Four capacitors stand in a row and must be held from the side by a bar that presses a soft pad against them. A drive has two such rows; 4,000 bars a year.

Datum: x from the middle of the row, height from the insulating plate in which the cans stand.

- The cans are at x ±42 and ±126. Each needs 60 to 80 N.
- The pad, 310 × 16 mm, is glued to the bar, centred at height 9.5.
- The bar is bolted against the flat ends of two posts, 16 mm wide, with M5 bolts at x ±183, height 18.5.
- An open spanner reaches these bolts from above, that is, from the side away from the plate.
- Live copper lies at height 43; keep 8 mm from it.
- The bar must bend much less than the pad's 2 mm squeeze.
- Cabinet air, warm and dry.

Stiffness decides this bar: four cans push with up to 320 N between bolts 366 mm apart. A flat strip 3 mm thick and 31 wide would bow by 15 mm. Folding its upper edge outward into a 25 mm lip raises the second moment of area from 70 to about 8,600 mm⁴. But an angle with one lip also bends sideways, which leaves about 5,100 mm⁴ to count on and a bow of 0.2 mm. The pad pushes 20.5 mm below the lip, and the twist adds 0.2 mm at the middle cans.

Together that is about 0.4 mm, a fifth of the pad's squeeze. In 2 mm sheet with an 18 mm lip it would be about 1.3 mm, over half of the squeeze: too soft.

The longer lip decides how the lower bar is fitted. If it came in with the cans, its lip would strike the drive's cable rail, 5.5 mm below the rail's top. So it goes in after them and before the terminal bridge: over the rail, down behind it, back under the bus and up to its posts. The upper bar comes in with the cans.

The lip ends at x ±170, so a spanner can come down on to the bolts. There the flat plate alone carries 160 N × 13 mm = 2,080 N mm. On 25 × 3 mm that gives about 55 N/mm². The limit is yield, which in soft sheet like this may be as low as 140. Ends of 2 mm sheet would reach about 116 and hold with little to spare.

The bar is galvanised sheet, laser-cut with one bend. It spans heights 0.5 to 31.5, which backs the whole pad and leaves 11.5 mm to the copper. From the upper bar's lip to the tip of the nearest live bolt it is 8.7 mm. Holes of 5.5 mm let the M5 bolts find the posts.

The part in FreeCAD (millimetres):

```python
"""Clamp bar, lying flat: X runs along the row, Y is the height from the insulating plate, and Z points away from the cans."""

import math

import FreeCAD as App
import Part
from FreeCAD import Vector


def pair(half):
    return (-half, half)


CLEAR = {2.2: 2.4, 2.5: 2.8, 2.9: 3.2, 3: 3.4, 4: 4.5, 4.2: 4.5, 5: 5.5, 6: 6.6, 8: 9, 10: 11}
PLATE_T = 3
CLAMP_X = 183
CLAMP_POST = (16, 177, 25)
CLAMP_BOLT_Z = 18.5
CLAMP_Z = (0.5, 31.5)
CLAMP_LIP = 25
CLAMP_LIP_X = 170


def panel(x0, x1, y0, y1, t, r):
    """A plate between limits, lying on Z = 0, with rounded corners."""
    plate = Part.makeBox(x1 - x0, y1 - y0, t, Vector(x0, y0, 0))
    corners = [e for e in plate.Edges if e.BoundBox.ZLength > t / 2]
    return plate.makeFillet(r, corners)


def flange(at, limits, height, t):
    """A flange on the +Y side of a plate lying on Z = 0, its outside at `at`, with a bend of inside radius t."""
    start, end = limits
    bend_y, bend_z = at - 2 * t, 2 * t

    def point(y, z):
        return Vector(start, y, z)

    def bend(r):
        d = r * math.sqrt(0.5)
        return Part.Arc(
            point(bend_y, bend_z - r),
            point(bend_y + d, bend_z - d),
            point(bend_y + r, bend_z),
        ).toShape()

    section = Part.Wire([
        bend(2 * t),
        Part.makePolygon([point(at, bend_z), point(at, height), point(at - t, height), point(at - t, bend_z)]),
        bend(t),
        Part.makeLine(point(bend_y, t), point(bend_y, 0)),
    ])
    return Part.Face(section).extrude(Vector(end - start, 0, 0))


def make_clamp_bar():
    x0, x1 = pair(CLAMP_X + CLAMP_POST[0] / 2)
    bar = panel(x0, x1, CLAMP_Z[0], CLAMP_Z[1] - 2 * PLATE_T, PLATE_T, 3)
    for x in pair(CLAMP_X):
        bar = bar.cut(Part.makeCylinder(CLEAR[5] / 2, PLATE_T + 2, Vector(x, CLAMP_BOLT_Z, -1)))
    lip = flange(CLAMP_Z[1], pair(CLAMP_LIP_X), CLAMP_LIP, PLATE_T)
    return bar.fuse(lip).removeSplitter()


result = make_clamp_bar()
Part.show(result)
```
